When a clamp's toggle has locked without air, a mallet blow on this pin must push the clevis back past dead centre, with about 750 N. Heights are from the pin's lower end when down: locking raises the clevis to 6 mm, where it offers two flat cheeks 10 mm apart inside and 16 mm outside, with a link's end 1.5 mm below them; the room's roof is at 15.5 mm, and an 8 mm hole runs from there to the head's top at 25.5 mm. A return spring (12 mm outside, 0.8 mm wire, 12.5 mm long when down) bears on the roof, a 6 × 1 O-ring keeps spatter out of the hole, and a knob with a 6 mm bore, 3.8 mm thick, goes on top; 2,000 a year.

The clevis is open in the middle, so a plain 8 mm stem would drop between its cheeks. A 14 mm collar spans the 10 mm gap and overlaps each cheek by 2 mm. It is flat underneath and stays clear of the link. The spring sits on its upper side, around a 10 mm guide.

That guide ends at 9 mm, so its shoulder meets the roof after 6.5 mm of lift, half a millimetre more than the clevis asks. Above it a 7.9 mm stem slides in the hole. The O-ring groove is placed at 17.3 mm so that it stays inside the hole at both ends of travel. Its 6.2 mm root squeezes the ring by only 0.1 mm, which the spring can overcome.

Below the knob, the groove is the weakest section: 750/30 = 25 MPa. Free-cutting steel is enough, turned and zinc plated. The 6.03 mm peg on top is a press fit for the knob.

The model, in CadQuery:

```python
"""Release pin."""

import cadquery as cq
from math import cos, radians, sin, sqrt

HEAD_H = 191
ROOM_TOP = 181
SHAFT_Y = 37
SHAFT_H = 128
CRANK_R, LINK_L, OVER_CENTRE = 30, 37, 1.5
CLEVIS_TOP = 12
KNOB_L = 3.8
STEM_D, COLLAR_D, COLLAR_L, GUIDE_D, PEG_D, BUTTON_LIFT, BUTTON_TRAVEL = 8, 14, 3, 10, 6, 6, 6.5
STEM_ROOT = 6.2
STEM_GLAND_W = 1.3
STEM_SEAL_AT = 17.3


def crank_pin(opening):
    return SHAFT_Y - CRANK_R * sin(radians(opening)), SHAFT_H + CRANK_R * cos(radians(opening))


def clevis_height(opening):
    y, h = crank_pin(opening)
    return h - sqrt(LINK_L**2 - y**2)


CLOSED_H = clevis_height(0) + OVER_CENTRE
BUTTON_H = CLOSED_H + CLEVIS_TOP - BUTTON_LIFT


def turned(corners):
    """A profile (radius, z), revolved about z."""
    return cq.Workplane("XZ").polyline(corners).close().revolve(360, (0, 0), (0, 1))


def release_profile():
    stem, guide, top = STEM_D / 2 - 0.05, ROOM_TOP - BUTTON_TRAVEL - BUTTON_H, HEAD_H - BUTTON_H
    peg, end, low, high = PEG_D / 2 + 0.015, top + KNOB_L, STEM_SEAL_AT - STEM_GLAND_W / 2, STEM_SEAL_AT + STEM_GLAND_W / 2
    return [(0, 0), (COLLAR_D / 2, 0), (COLLAR_D / 2, COLLAR_L), (GUIDE_D / 2, COLLAR_L), (GUIDE_D / 2, guide), (stem, guide),
            (stem, low), (STEM_ROOT / 2, low), (STEM_ROOT / 2, high), (stem, high), (stem, top), (peg, top), (peg, end - 0.4), (peg - 0.4, end), (0, end)]


pin = turned(release_profile())

result = pin
```
